Function: the pivot for a toy motor's start/stop lever, which also holds the spring that gives the lever its friction.

Datum: inner face of the motor's plate.
- Plate: 0.6 mm thick with a 2.1 mm hole. Its outer side can be reached by a tool.
- Lever: 1.2 mm thick with a 3.6 mm bore, lying on the plate and swinging 20°.
- Coil spring on the lever: 5.5 mm outside, 4.1 mm inside, 6.7 mm free, 8.6 N/mm. It must press with 20 to 23 N, without any adjustment at the bench.
- When the lever is pushed hard against its stop, the pivot sees up to 45 N sideways.
- The lever must stay free to turn once the pivot is fixed.
- 20,000 a year, in a dry room.

The spring's force depends on its length, so the pivot itself must set that length. About 21 N at 8.6 N/mm is 2.5 mm of squeeze, which leaves 4.2 mm. With the lever's 1.2 mm, the shoulder is 5.4 mm long.

Its diameter is 3.5 mm: 0.1 mm of play in the lever, and 0.3 mm all round inside the spring. A head 6 mm across and 1 mm thick covers the spring's end.

A 2 mm tail passes the plate and is spun over outside. The shoulder bottoms on the plate, so riveting can't pinch the lever. With 45 N at the lever's mid-thickness, the tail sees 45 × 0.6 / 0.785 = 34 MPa.

All steps are round and on one axis, so it is headed from soft steel wire, which also lets the tail spread without cracking. Zinc plating keeps off rust.

CAD program (CadQuery, mm):

```python
"""Lever rivet."""

import cadquery as cq

FOLD_R = 0.5
TORSO_W = 78
ARM_X = 44
ROD_FLANGE_T = 0.8
ARM_SPRING_L = ARM_X - ROD_FLANGE_T - TORSO_W / 2
WIRE_D = 2
HEAD_RATIO, HEAD_HEIGHT = 1.7, 0.35  # of a rivet head, in shank diameters
END_PLAY = 0.15
FRAME_T = 0.6
LEVER_T = 1.2
LEVER_PIVOT_D, LEVER_HEAD_D, LEVER_HEAD_T = 3.5, 6, 1


def rod(d, start, end):
    return cq.Workplane("XY", origin=(0, 0, start)).circle(d / 2).extrude(end - start)


def rivet_head(d, z):
    """The head on a shank's end at z, pointing down."""
    head_d, height = HEAD_RATIO * d, HEAD_HEIGHT * d
    return rod(head_d, z - height, z).faces("<Z").edges().fillet(0.7 * height)


def make_lever_rivet():
    """Its shoulder sets the length of the lever's friction spring."""
    seat = LEVER_T + ARM_SPRING_L
    head = rod(LEVER_HEAD_D, seat, seat + LEVER_HEAD_T).faces(">Z").edges().fillet(FOLD_R)
    pivot = rod(LEVER_PIVOT_D, 0, seat).faces("<Z").edges().chamfer(END_PLAY)
    return (
        head.union(pivot)
        .union(rod(WIRE_D, -FRAME_T, 0))
        .union(rivet_head(WIRE_D, -FRAME_T))
    )


result = make_lever_rivet()
```
